Eight steel wheels carry a rail cart along a storage lane at up to 1.2 m/s, and each needs a running surface that bears 3.8 kN and grips when the cart starts and brakes. Measured outward from the back of the wheel's hub, the steel rim is 108 mm in diameter from 2 to 42 mm, with three grooves 3 mm wide and 1 mm deep centred at 12, 22 and 32; the axle must run 60 mm above the rail. The rail is flat steel that may lean by up to 1°, in a dry, dusty store at 0 to 40 °C, and 1,200 wheels are equipped a year.

A load of 3.8 kN on 39 mm of width, the rim's 40 less the bevel, is 9.9 kg per mm. Polyurethane of 95 Shore A bears 10, so the full rim width is used and the layer is 6 mm thick.

It is cast straight on to the blasted and primed core. At 1,200 a year a set of moulds pays. The liquid fills the three grooves, and these ribs hold the tread against side forces in addition to the bond.

The surface is crowned: 120 mm across at its middle and 0.8 less at the edges. That slope is 0.4 in 20 mm, just over 1°, so on a leaning rail the load does not move on to an edge. The outer edge has a 1 mm bevel.

The part in build123d (millimetres):

```python
"""Lane tread."""

from build123d import *

WHEEL_R = 60
RIM_R = 54
LANE_TREAD = (2, 42)
RIM_GROOVE = (3, 1)
RIM_GROOVE_PITCH = 10
TREAD_CROWN, TREAD_EDGE = 0.4, 1


def outline(corners):
    """A face through corners (x, y) or (x, y, radius)."""
    with BuildSketch(mode=Mode.PRIVATE) as face:
        Polygon(*[c[:2] for c in corners], align=None)
        for x, y, r in [c for c in corners if len(c) == 3]:
            fillet(face.vertices().sort_by_distance((x, y, 0))[0], r)
    return face.sketch


def turn(section):
    """Revolves a half section of (radius, z) about Z."""
    revolve(Plane.XZ * outline(section), axis=Axis.Z)


def rim_grooves(tread):
    """From and to, across the rim: the tread is keyed into them"""
    return [(z - RIM_GROOVE[0] / 2, z + RIM_GROOVE[0] / 2) for z in range(tread[0] + RIM_GROOVE_PITCH, tread[1], RIM_GROOVE_PITCH)]


tread = LANE_TREAD
crown = TREAD_CROWN

(start, end), edge, root = tread, WHEEL_R - crown, RIM_R - RIM_GROOVE[1]
ribs = [c for low, high in rim_grooves(tread) for c in ((RIM_R, low), (root, low), (root, high), (RIM_R, high))]
top = [(edge, start)] + [(WHEEL_R, (start + end) / 2)] * bool(crown) + [(edge, end - TREAD_EDGE), (edge - TREAD_EDGE, end)]
with BuildPart() as ring:
    turn([(RIM_R, start), *top, (RIM_R, end), *reversed(ribs)])

result = ring.part
```
